This lever senses the left half of a robot's sprung bumper and pushes it back out. Datum: the pivot axis, with heights from the ledge the lever lies on.

- Pivot: a fixed plastic post, 5.2 mm across at the top and 5.33 at the ledge, 6.1 high, closed by an 11 mm screw head.
- Bumper: push its upright inner wall 16.9 forward and 25.2 outward, square to it, 20 degrees outward of straight ahead. It is lowered from above and turns the lever 11.5 degrees.
- Light gate: centred 18 behind the pivot. Its slot is 4 wide, runs sideways, and lies from 1.3 to 7.8 below the ledge. At rest the beam must be blocked.
- Torsion spring: 0.7 wire, 9.6 mean diameter, round the pivot. Its free leg runs outward 4.8 ahead of the pivot and gives 16 to 20 N mm.
- Stop: a rib 8.3 to 9.7 behind, starting 3.4 outward, must hold the lever within about 2 degrees when the bumper is off.

100,000 a year, dry, dusty.

Forces are small: 16 N mm on an effective arm of about 18 mm is 0.9 N at the bumper. Low friction matters more, so I mould the lever in acetal, which slides on the plastic post without grease.

The body is a flat plate 2 mm thick. A hub rises to 5.8 mm in the 6.1 mm space, so the screw can be tightened without clamping it. The bore is 5.55 mm, which leaves 0.2 to 0.35 mm of play on the tapered post. The hub is 8 mm across, inside the spring's 8.9 mm coil.

A peg 2.45 mm across stands 6.9 forward and 12.2 outward, just ahead of the spring's free leg. The lever touches the bumper with a round pad of 2.5 mm radius, coned on top so that the descending bumper pushes it aside.

The flag hangs 6.9 mm below the plate. It is 1.4 mm thick, with 1.3 free on each side in the slot, and uncovers the beam after about 4.5 degrees. The edge of its arm meets the rib as the outer stop.

The model, in CadQuery:

```python
"""Left lever. The origin is on the pivot axis, 36.9 below the ledge. Forward is -x; outward is -y once the shape, drawn for the right side, is mirrored."""

from math import acos, asin, atan2, cos, degrees, hypot, radians, sin, tan
import cadquery as cq

WALL = 2
DRAFT = 1
RIB_DRAFT = 0.6
PCB = 1.6
BUMPER_R = 160
POST_TOP = 62
POST_D = 8.6
LEVER_AT = (-131, 29.5)
LEVER_Z = 37
LEVER_TOP = 43
LEVER_POST = 5.2
LEVER_PAD_R = 2.5
LEVER_PAD_WAY = 20.3
FLAG_R = 18
COIL_R = 4.8
COIL_WIRE = 0.7
BUMP_Z = 25


def polar(r, way, start=(0, 0)):
    return (start[0] + r * cos(radians(way)), start[1] + r * sin(radians(way)))


def heading(a, b):
    return degrees(atan2(b[1] - a[1], b[0] - a[0]))


def apart(a, b):
    return hypot(b[0] - a[0], b[1] - a[1])


def lean(height, draft=DRAFT):
    return height * tan(radians(draft))


BUMPER_INSIDE = BUMPER_R - 2.2
LEVER_PAD = polar(BUMPER_INSIDE - 0.06 - LEVER_PAD_R, 180 - LEVER_PAD_WAY)
COIL_Z = LEVER_Z + WALL + COIL_WIRE / 2 + 0.1
COIL_POST = (-122, 52)  # the spring's fixed leg bears on this post
COIL_WAY = heading(LEVER_AT, COIL_POST) + degrees(asin((COIL_R + COIL_WIRE / 2 + POST_D / 2 + lean(POST_TOP - COIL_Z)) / apart(LEVER_AT, COIL_POST)))


def arm(a, b):
    """A plate whose outline is a band drawn round two circles (x, y, r)."""
    way_out = heading(a, b) - degrees(acos((a[2] - b[2]) / apart(a, b)))
    way_back = heading(b, a) - degrees(acos((b[2] - a[2]) / apart(a, b)))
    half_b = (way_back - way_out) % 360 / 2
    half_a = (way_out - way_back) % 360 / 2
    return (
        cq.Workplane("XY", origin=(0, 0, LEVER_Z))
        .moveTo(*polar(a[2], way_out, a))
        .lineTo(*polar(b[2], way_out, b))
        .threePointArc(polar(b[2], way_out + half_b, b), polar(b[2], way_back, b))
        .lineTo(*polar(a[2], way_back, a))
        .threePointArc(polar(a[2], way_back + half_a, a), polar(a[2], way_out, a))
        .close()
        .extrude(WALL)
    )


def spun(profile, at=(0, 0)):
    """Revolves corners (radius, z) about z."""
    return cq.Workplane("XZ", origin=(*at, 0)).polyline(profile).close().revolve(360, (0, 0, 0), (0, 1, 0))


def boss(at, root, tip, d, draft=RIB_DRAFT):
    """A round boss that is d across at the tip."""
    return spun([(0, root), (d / 2 + lean(tip - root, draft), root), (d / 2, tip), (0, tip)], at)


tip = (LEVER_PAD[0] - LEVER_AT[0], LEVER_PAD[1] - LEVER_AT[1])
peg = polar(COIL_R + COIL_WIRE / 2 + 1.25, COIL_WAY + 90, polar(12.5, COIL_WAY))
top = LEVER_Z + WALL

# the flag hangs from the underside of its arm
flag = (
    cq.Workplane(cq.Plane(origin=(FLAG_R, -0.3, LEVER_Z), xDir=(1, 0, 0), normal=(0, 0, -1)))
    .rect(1.4, 3.4)
    .extrude(LEVER_Z - (BUMP_Z + PCB + 3.5), taper=RIB_DRAFT)
)

bore_r = (LEVER_POST + 0.35) / 2
lead = 0.3
bore = spun([(0, LEVER_Z), (bore_r + lead, LEVER_Z), (bore_r, LEVER_Z + lead), (bore_r, LEVER_TOP), (0, LEVER_TOP)])

result = (
    arm((0, 0, 5.2), (*polar(13, heading((0, 0), peg)), 2.2))
    .union(arm((0, 0, 2), (*tip, 2)))
    .union(arm((0, 0, 4), (FLAG_R - 1, -0.3, 2.4)))
    .union(spun([(0, LEVER_Z), (LEVER_PAD_R, LEVER_Z), (LEVER_PAD_R, top), (1, top + 2), (0, top + 2)], tip))  # the bumper slides down over its cone
    .union(boss((0, 0), top, LEVER_TOP - 0.2, 8))
    .union(boss(peg, top, LEVER_TOP + 0.6, 2.45))
    .union(flag)
    .cut(bore)
    .mirror("XZ")
)
```
